In a light spectrometer a finger lever swings a small mirror into the beam. The arm between lever and mirror is wanted. Seen from the front, the lever's spindle is the origin, x to the right and y up.

- Spindle Ø6, with detents 35° apart.
- Mirror in the beam: its 16 mm square post, tapped M4 in the end, is centred at (51.8, −85.8). It weighs 55 g.
- Mirror out: 35° anticlockwise.
- A fixed Ø18 barrel stands at (44, −33), through the arm's layer.
- A sliding carriage has a wing between y = −84 and −76. Moving right, it must push the arm out if the user forgot, then pass beneath it.
- The layer is 10 deep. Between it and the front plate another 6 is free where the post swings, for the head of the post's screw. Stray light must be kept down.
- 60 a year.

A straight arm would strike the barrel: the barrel lies 37° below the x axis, and the arm would sweep from 59° to 24°. So I make it L-shaped, with a 14 wide leg down from the spindle and a 12 high foot out to the post. Swung out, the leg clears the barrel by about 1.

The heel has a 10 mm radius. The wing pushes on the leg, and at 35° the heel's lowest point is 75.3 below the spindle, 0.7 above the wing. A sharp corner would hang at 79 and jam.

The loads are only a 55 g mirror and the wing's push against the detent, so 8 mm aluminium plate is ample, and thick enough for an M3 set screw from the top end onto the spindle. The Ø6 hole is reamed so that the mirror returns to its place. A 4.5 hole takes the post's screw. Black anodising keeps reflections down.

The part in OpenSCAD (millimetres):

```openscad
// Fold arm.

$fn = 96;
eps = 0.01;

slit_knobs = [[100, 45], [202, 45]];
mirror_levers = [[56, 78], [196, 78]];
post_w = 16;
flat_t = 3;
arm_t = 8;
post_off = post_w / 2 + flat_t;
fold_post = [slit_knobs[0].x - mirror_levers[0].x, -mirror_levers[0].y] + polar(post_off, -45);
clear_m4 = 4.5;

function polar(r, angle) = r * [cos(angle), sin(angle)];

function unit(v) = v / norm(v);

// The arc of radius r that rounds corner p between its neighbours a and b.
function corner(a, p, b, r) =
    let (
        u = unit(a - p),
        v = unit(b - p),
        half = acos(u * v) / 2,
        centre = p + unit(u + v) * r / sin(half),
        start = p + u * r / tan(half) - centre,
        from = atan2(start.y, start.x),
        sweep = sign(cross(v, u)) * (180 - 2 * half),
        steps = ceil($fn * abs(sweep) / 360)
    )
    [for (i = [0 : steps]) centre + polar(r, from + sweep * i / steps)];

// A polygon; the third number rounds that corner.
module outline(points) {
    n = len(points);
    xy = [for (p = points) [p.x, p.y]];
    polygon([
        for (i = [0 : n - 1])
            each corner(xy[(i + n - 1) % n], xy[i], xy[(i + 1) % n], points[i][2])
    ]);
}

module prism(points, z0, z1) {
    translate([0, 0, z0])
        linear_extrude(z1 - z0)
            outline(points);
}

module drill(d, z0, z1, at = [0, 0]) {
    translate([at.x, at.y, z0 - eps])
        cylinder(d = d, h = z1 - z0 + 2 * eps);
}

// swings the entrance mirror into the beam, round the lever's spindle
module fold_arm() {
    x = fold_post.x;
    y = fold_post.y;
    difference() {
        prism([
            [-7, 8, 4],
            [-7, y - 6, 10],
            [x + 7, y - 6, 4],
            [x + 7, y + 6, 4],
            [7, y + 6, 8],
            [7, 8, 4]
        ], 0, arm_t);
        drill(6, 0, arm_t);
        drill(clear_m4, 0, arm_t, [x, y]);
        rotate([90, 0, 0])
            drill(3, -8, 0, [0, arm_t / 2]);
    }
}

fold_arm();
```
